A palletizing robot keeps its load level through a rod that holds the wrist by this lever, at the far end of the arm, where every kilogram costs payload. Taking the wrist pivot as datum, x forward, y up, z outward from the lever's middle plane: the wrist housing has a flat face at z = −28 with M12 threads at x = 125 and 275, y = −66 and −104, and 10 mm dowels at (160, −85) and (240, −85); the rod's 40 mm pin is at (360, 252), with the rod's middle at z = 60 and its 44 mm wide eye turning there. At rest the rod pushes or pulls with up to 5.2 kN, most when it points 20° above level. Three motor plugs, up to 23 mm across, come through at y = 70, x = 226, 260 and 294. A clamp for the robot's cables stands on the lever's outer side, on a face at z = 15, held by one M6 screw at (135, 2). 600 a year.

Low weight at the arm's end decides the material: A356, sand cast and milled.

The plate is 34 mm thick at its rim and 18 mm in the web, pocketed on both sides so that it leaves the mould from a middle parting. Two round holes take out more metal. A cast slot, 104 × 44 mm, lets the three plugs through.

At the worst angle the rod's line passes 262 mm from the middle of the foot, so the foot takes 5.2 × 0.262 = 1.4 kN m. Four M12 bolts stand 77 mm from that middle and carry 4.4 kN each from the moment and 1.3 kN directly. The aluminium under each screw head, 111 mm² at about 200 MPa, bears 22 kN of preload, so at a friction of 0.15 each bolt holds 3.3 kN. The two dowels take the rest and fix the angle, on which the load's level depends.

The pin's boss is 50 mm long and 84 mm across, because the rod pulls 60 mm to one side of it. That leaves 13 mm between boss and rod eye.

CAD program (FreeCAD, mm):

```python
"""Wrist lever."""

import math
import FreeCAD as App
import Part
from FreeCAD import Vector

WRIST_X = 260
FRONT_LEG, FRONT_LEG_ANGLE = 440, 35
DRAFT = 1.5
LEAD_IN = 1
SLIP = 0.04
PITCH = {3: 0.5, 4: 0.7, 5: 0.8, 6: 1, 8: 1.25, 10: 1.5, 12: 1.75, 16: 2, 20: 2.5, 24: 3}
CLEAR = {3: 3.4, 4: 4.5, 5: 5.5, 6: 6.6, 8: 9, 10: 11, 12: 13.5, 16: 17.5, 24: 26}
ROD_BEARING_BORE = 40
WRIST_MOTOR_LENGTH = 135


def polar(r, angle, about=(0, 0)):
    return (about[0] + r * math.cos(math.radians(angle)), about[1] + r * math.sin(math.radians(angle)))


def corners(a, b, about=(0, 0)):
    return [(about[0] + i * a / 2, about[1] + k * b / 2) for i, k in ((1, 1), (-1, 1), (-1, -1), (1, -1))]


def belt(discs, z):
    """The outline at height z of a belt laid anticlockwise round discs (x, y, r)."""
    outs = []
    for (x0, y0, r0), (x1, y1, r1) in zip(discs, [*discs[1:], discs[0]]):
        outs.append(math.degrees(math.atan2(y1 - y0, x1 - x0) - math.acos((r0 - r1) / math.hypot(x1 - x0, y1 - y0))))
    arcs = []
    for i, (x, y, r) in enumerate(discs):
        start = outs[i - 1]
        sweep = (outs[i] - start) % 360
        arcs.append([Vector(*polar(r, start + part * sweep, (x, y)), z) for part in (0, 0.5, 1)])
    edges = []
    for arc, following in zip(arcs, [*arcs[1:], arcs[0]]):
        edges += [Part.Arc(*arc).toShape(), Part.LineSegment(arc[2], following[0]).toShape()]
    return Part.Wire(edges)


def grown(discs, by):
    return [(x, y, r + by) for x, y, r in discs]


def slab(discs, z0, z1, parting=None, edge=0):
    """A cast plate from z0 to z1 with the belt's outline at the parting, drafted away from it, its rims rounded."""
    parting = z0 if parting is None else parting
    halves = []
    for z in (z0, z1):
        if z == parting:
            continue
        rise = abs(z - parting)
        narrow = grown(discs, -rise * math.tan(math.radians(DRAFT)))
        if len(discs) > 1:
            half = Part.makeLoft([belt(discs, parting), belt(narrow, z)], True, True)
        else:
            x, y, r = discs[0]
            half = Part.makeCone(r, narrow[0][2], rise, Vector(x, y, parting), Vector(0, 0, z - parting))
        if edge:
            half = half.makeFillet(edge, [e for e in half.Edges if abs(e.CenterOfMass.z - z) < 0.01])
        halves.append(half)
    return halves[0] if len(halves) == 1 else halves[0].fuse(halves[1]).removeSplitter()


def cast_hole(discs, half):
    """A hole that the two halves of the mould form: it is narrowest at the parting."""
    wide = grown(discs, half * math.tan(math.radians(DRAFT)))
    return [slab(wide, 0, half, half), slab(wide, -half, 0)]


def block(x0, x1, y0, y1, z0, z1):
    return Part.makeBox(x1 - x0, y1 - y0, z1 - z0, Vector(x0, y0, z0))


def drill(points, d, z0, z1):
    """Round cuts of diameter d from z0 up to z1."""
    return [Part.makeCylinder(d / 2, z1 - z0, Vector(x, y, z0)) for x, y in points]


def machine(part, cuts):
    """Cuts the features, one after the other, from the part."""
    for tools in cuts.values():
        for tool in tools:
            part = part.cut(tool)
    return part


LEVEL_W = 270
FRONT_APEX = polar(FRONT_LEG, FRONT_LEG_ANGLE)
BOSS = 25
BOSS_R = 42
ROD_OFFSET = 60
LEVER_W = LEVEL_W - 2 * ROD_OFFSET


def pin_cuts(points):
    r = ROD_BEARING_BORE / 2
    return {
        "right pin face": drill(points, 2 * BOSS_R + 6, BOSS, BOSS + 6),
        "pin bore": drill(points, ROD_BEARING_BORE, -BOSS - 0.5, BOSS),
        "pin lead-in": [Part.makeCone(r, r + LEAD_IN, LEAD_IN, Vector(x, y, BOSS - LEAD_IN)) for x, y in points],
        "left pin face": drill(points, 2 * BOSS_R + 6, -BOSS - 6, -BOSS),
    }


def pin_boss(at):
    return slab([(*at, BOSS_R)], -BOSS - 3, BOSS + 3, 0, 4)


def webbed(outline, pocket, half, web):
    """A cast plate with a rim: pockets on both sides leave a web."""
    plate = slab(outline, -half, half, 0, 5)
    plate = plate.cut(slab(pocket, web, half + 1, half + 1, 4))
    return plate.cut(slab(pocket, -half - 1, -web, edge=4))


WRIST_TOP = -40
LEVER_FACE = 122
LEVER_BOLTS, LEVER_DOWELS = [(125, -66), (125, -104), (275, -66), (275, -104)], [(160, -85), (240, -85)]
LEVER_HALF, LEVER_CLAMP = 17, (135, 2, 15)
PLUG_Y = WRIST_TOP + WRIST_MOTOR_LENGTH - 25
FOOT = LEVER_FACE - LEVER_W
CLAMP_AT, CLAMP_Z = [LEVER_CLAMP[:2]], LEVER_CLAMP[2]
LEVER_CUTS = {
    **pin_cuts([FRONT_APEX]),
    "bolt holes": drill(LEVER_BOLTS, CLEAR[12], LEVER_HALF - 48, LEVER_HALF),
    "bolt heads": drill(LEVER_BOLTS, 20, LEVER_FACE + 32 - LEVER_W, LEVER_HALF),
    "clamp seat": drill(CLAMP_AT, 26, CLAMP_Z, CLAMP_Z + 6),
    "clamp screw": drill(CLAMP_AT, 6, CLAMP_Z - 14, CLAMP_Z),
    "clamp screw core": drill(CLAMP_AT, 6 - PITCH[6], CLAMP_Z - 14 - 3 * PITCH[6], CLAMP_Z),
    "foot": [block(85, 325, -135, -30, FOOT - 6, FOOT)],
    "dowels": drill(LEVER_DOWELS, 10 + SLIP, FOOT, FOOT + 16),
}


def wrist_lever_casting():
    lever = webbed(
        [(122, -102, 24), (290, -102, 24), (*FRONT_APEX, 40), (215, 105, 40), (122, 0, 24)],
        [(200, 10, 16), (296, 0, 16), (338, 195, 20), (232, 100, 16)],
        LEVER_HALF,
        9,
    )
    lever = lever.fuse(pin_boss(FRONT_APEX)).removeSplitter()
    foot = slab([(x, y, 18) for x, y in corners(160, 40, (200, -85))], FOOT - 3, 0, 0)
    lever = lever.fuse(foot).removeSplitter()
    holes = []
    for x, y, r in ((332, 180, 17), (312, 132, 15)):
        holes += cast_hole([(x, y, r)], 22)
    holes += cast_hole([(WRIST_X + x, PLUG_Y, 22) for x in (-30, 30)], 22)  # for the motor's plugs
    for hole in holes:
        lever = lever.cut(hole)
    return lever


lever = machine(wrist_lever_casting(), LEVER_CUTS)

result = lever.removeSplitter()
Part.show(result)
```
